The tailplane of a light drone is screwed to the top of a foam fin, and foam can't hold a thread. Design the block between them. It is enclosed when the fin's two halves are glued together, and its top is flush with the fin.

Measure from the front screw, on the top face. The second M3 screw is 20 mm aft. Both enter square to the face and reach 5.5 mm into it; their threaded inserts are 4 mm across and 6 long. A carbon fin spar, 6 mm across, comes up from below 38 mm aft. Toward its top it leans 4 degrees aft of the screws' direction, and it ends 5.6 mm under the top face. The fin is about 18 mm wide at the block's rear end and needs foam on both sides.

Full elevator at 17 m/s loads the tailplane with about 11 N, up or down. Build rate: 300 aircraft a year.

An upward load of 11 N must not depend on glue alone. Seen from the side, the block is therefore a dovetail: 56 mm long at the bottom, 50 at the top and 16 high. The foam halves close round it and the slopes hold it down.

Sintered PA12 suits the job. The spar's hole leans 4 degrees to the screw holes, which costs nothing in powder, and 300 a year wouldn't pay for a mould.

A width of 13 mm leaves about 2.5 mm of foam on each side at the rear, and 4.5 mm of nylon beside each insert. The insert holes are 8 mm deep, 2 mm more than the inserts, for displaced plastic. They are 3.6 mm across, so the knurls melt 0.2 mm into the nylon all round. In holes of 4 mm, as wide as the inserts themselves, the knurls would have nothing to melt into and could pull out under the tailplane's load.

The spar enters a blind 6.2 mm hole and is glued there, so the tailplane's load also goes straight into the fin's stiffest member. A pocket from below leaves 2 mm side walls and 2 mm under the insert holes, and saves weight at the tail.

The model, in build123d:

```python
"""Fin cap. Dovetailed between the fin's halves; the tailplane is screwed to it.

Drawn where it sits in the aircraft: y runs aft, and z up along the fin spar. The front screw meets
the top face at y 808, z 260, and the face rises 4 degrees aft.
"""

from build123d import *

PLAY = 0.2  # glue gap round the spar, across
FIN_SPAR, FIN_SPAR_Y, FIN_SPAR_Z = (6, 4), 846, (30, 257)
FIN_CAP = (13, 56, 16)
FIN_CAP_Y = 826
INSERT = (4, 6)  # heat-set M3 insert
INSERT_HOLE = 3.6  # narrower than the insert, so that its knurls melt in
TAILPLANE_Z = 260
TAIL_RIGGING, TAIL_PIVOT = 4, 808  # degrees nose down about this y, so that the elevator stands neutral in cruise
TAIL_SCREWS = (808, 828)


def block(x0, x1, y0, y1, z0, z1):
    return Solid.make_box(abs(x1 - x0), abs(y1 - y0), abs(z1 - z0), Plane((min(x0, x1), min(y0, y1), min(z0, z1))))


def rod(d, start, way, length):
    return Solid.make_cylinder(d / 2, length, Plane(start, z_dir=way))


def across(outline, x0, x1):
    """A side outline (y, z) drawn out from x0 to x1."""
    return Solid.extrude(Face(Wire.make_polygon([(x0, *p) for p in outline])), (x1 - x0, 0, 0))


Y = Vector(0, 1, 0)
Z = Vector(0, 0, 1)
TAIL_AT = Pos(0, TAIL_PIVOT, TAILPLANE_Z) * Rot(TAIL_RIGGING, 0, 0) * Pos(0, -TAIL_PIVOT, 0)


def fin_cap_block(grow=0.0):
    y0, y1, low = FIN_CAP_Y - FIN_CAP[1] / 2 - grow, FIN_CAP_Y + FIN_CAP[1] / 2 + grow, -FIN_CAP[2] - grow
    return across([(y0, low), (y1, low), (y1 - 3, 9 * grow), (y0 + 3, 9 * grow)], -FIN_CAP[0] / 2 - grow, FIN_CAP[0] / 2 + grow).moved(TAIL_AT)


low = TAILPLANE_Z - FIN_CAP[2]
with BuildPart() as cap:
    add(fin_cap_block())
    add(rod(FIN_SPAR[0] + PLAY, (0, FIN_SPAR_Y, FIN_SPAR_Z[1]), -Z, FIN_SPAR_Z[1] - low), mode=Mode.SUBTRACT)
    add([rod(INSERT_HOLE, Y * y, -Z, INSERT[1] + 2).moved(TAIL_AT) for y in TAIL_SCREWS], mode=Mode.SUBTRACT)
    add(block(2 - FIN_CAP[0] / 2, FIN_CAP[0] / 2 - 2, TAIL_SCREWS[0] - 6, FIN_SPAR_Y - 7, -FIN_CAP[2], -INSERT[1] - 4).moved(TAIL_AT), mode=Mode.SUBTRACT)

result = cap.part
```
